We need 30 a year of the piece that closes the front of a robot finger's first link and carries its last joint. Distances run back from that joint's axis; left and right are as seen from the front. The link is a tube, 20.5 mm outside and 18.3 inside, that ends at 10.5 and has M2 side screws at 16 and 22, left and right.

A servo inside it mounts at 13, with an 11 mm pilot, two M1.6 screws 14.6 apart above and below, and a body 13.2 wide. Two 4 x 9 x 2.5 bearings have their inner faces 6.13 mm each side of the middle and are held by plates with M1.6 screws 6 mm ahead of and behind the axis. The gear pair between them needs 11 mm. A 0.6 mm sensor lead passes from the right-hand bearing's outside into the tube. A knock of 55 N sideways acts 45 mm ahead.

The knock puts 55 x 45 / 14.8 = 167 N on each bearing. The ears are 11 mm wide and 2.8 mm thick, so beside the 9 mm seat only two 1 mm strips carry it, at about 30 MPa. 7075 has ample margin there.

The body is turned from bar: a collar of the tube's diameter, a spigot that slides into it with 0.04 mm of play, and the 11 mm bore that centres the servo. The ears are then milled from the front, 11.6 mm apart inside. From the back, the spigot is cut down to two lugs 8 mm wide and 13.6 mm apart. They pass the servo's body and take the tube's screws.

Between collar face and servo the ring is 3.5 mm thick. A notch in the right ear's root and a 1.2 mm hole take the lead inside. The bearing seats are finished in a jig.

CAD program (FreeCAD, mm):

```python
"""Ring flange.

The origin is in the middle of the joint's axis. X points right as seen from the front, Y up and Z forward, so the brief's distances back are negative here.
"""

import FreeCAD as App
import Part
from FreeCAD import Vector

CLEAR = {1.6: 1.8, 2: 2.2, 2.5: 2.9, 3: 3.4, 4: 4.5}
LEAD_IN = 0.3
SLIP = 0.02
SLIDE = 0.01  # play of a bearing ring in its seat and on its journal, and of a pinion on its shaft
LINK = 62
TUBE_D, TUBE_BORE, TUBE_END = 20.5, 18.3, 51.5
FAR_SCREWS = (40, 46)
SIDE_TAP = 3
EAR_W, EAR_NOSE, EAR_R, EAR_GAP = 11, 7.5, 5, 0.3  # the ears reach inward to this gap from the gear's back
PLATE_SCREWS = 6
BEARING_D = 9
LEAD_HOLE = 1.2
FORK_T = 8
TEETH = 16


class BASE:
    gap = 13.6


class TIP:
    ear = 8.6
    module = 0.6
    hub_d = 8.2
    pitch_r = module * TEETH / 2
    back = 2 * pitch_r - hub_d / 2
    inside = back + EAR_GAP
    ear_t = ear - inside


COLLAR, COLLAR_BACK, RING_BACK, LUG_END = 9.5, LINK - TUBE_END, 13, 24.5
RING_BORE, RING_SCREWS = 11, 7.3
RING_LEAD, EAR_NOTCH = (6.4, 4.7), (3.3, 4)  # the tip gauge's lead enters the link by a notch in the far ear's root (floor, length) and a hole


def on_top(points, z):
    return [(Vector(x, y, z), Vector(0, 0, 1)) for x, y in points]


def along_link(r, stations):
    """The same holes in the faces at -r and +r, each with its outward direction."""
    return [(Vector(s * r, 0, z), Vector(s, 0, 0)) for s in (-1, 1) for z in stations]


RING_HOLES = [(0, s * RING_SCREWS) for s in (-1, 1)]
LUG_STATIONS = [z - LINK for z in FAR_SCREWS]


def drill(shape, places, d, depth, mouth=0):
    """Holes, with a 90 degree countersink or lead-in that is mouth across."""
    for point, out in places:
        shape = shape.cut(Part.makeCylinder(d / 2, depth, point - out * depth, out))
        if mouth:
            sink = (mouth - d) / 2
            shape = shape.cut(Part.makeCone(d / 2, mouth / 2, sink, point - out * sink, out))
    return shape


def turned(profile):
    """Revolves a closed profile of (radius, z) about Z."""
    points = [Vector(r, 0, z) for r, z in profile]
    face = Part.Face(Part.makePolygon(points + points[:1]))
    return face.revolve(Vector(0, 0, 0), Vector(0, 0, 1), 360)


def add_ears(shape, j, root):
    """Two bearing ears that reach forward from z = -root, with their seats and the threads for their plates."""
    for x in (-j.ear, j.inside):
        ear = Part.makeBox(j.ear_t, EAR_W, EAR_NOSE + root, Vector(x, -EAR_W / 2, -root))
        corners = [e for e in ear.Edges
                   if abs(e.CenterOfMass.z - EAR_NOSE) < 0.01 and abs(abs(e.CenterOfMass.y) - EAR_W / 2) < 0.01]
        shape = shape.fuse(ear.makeFillet(EAR_R, corners))
    shape = shape.removeSplitter()
    shape = drill(shape, along_link(j.ear, [0]), BEARING_D + SLIDE, j.ear_t, BEARING_D + 2 * LEAD_IN)
    return drill(shape, along_link(j.ear, (-PLATE_SCREWS, PLATE_SCREWS)), 1.6, j.ear_t)


def lead_way(shape):
    """The notch in the far ear's root, and the hole from there into the link."""
    floor, length = EAR_NOTCH
    shape = shape.cut(Part.makeBox(TIP.ear_t, EAR_W / 2 - floor, length, Vector(TIP.inside, floor, -COLLAR)))
    return drill(shape, on_top([RING_LEAD], -COLLAR), LEAD_HOLE, RING_BACK - COLLAR)


spigot, bore = TUBE_BORE / 2 - SLIP, RING_BORE / 2
part = turned([(bore, -LUG_END), (spigot - LEAD_IN, -LUG_END), (spigot, LEAD_IN - LUG_END), (spigot, -COLLAR_BACK),
               (TUBE_D / 2, -COLLAR_BACK), (TUBE_D / 2, -COLLAR), (bore, -COLLAR)])

# leaves two lugs for the tube's screws
lug_l = LUG_END - RING_BACK
waste = Part.makeBox(TUBE_D, TUBE_D, lug_l, Vector(-TUBE_D / 2, -TUBE_D / 2, -LUG_END))
for x in (-TUBE_D / 2, BASE.gap / 2):
    waste = waste.cut(Part.makeBox((TUBE_D - BASE.gap) / 2, FORK_T, lug_l, Vector(x, -FORK_T / 2, -LUG_END)))
part = part.cut(waste)

part = add_ears(part, TIP, COLLAR)
part = drill(part, on_top(RING_HOLES, -COLLAR), CLEAR[1.6], RING_BACK - COLLAR)
part = lead_way(part)
part = drill(part, along_link(TUBE_BORE / 2, LUG_STATIONS), 2, SIDE_TAP)

result = part.removeSplitter()
Part.show(result)
```
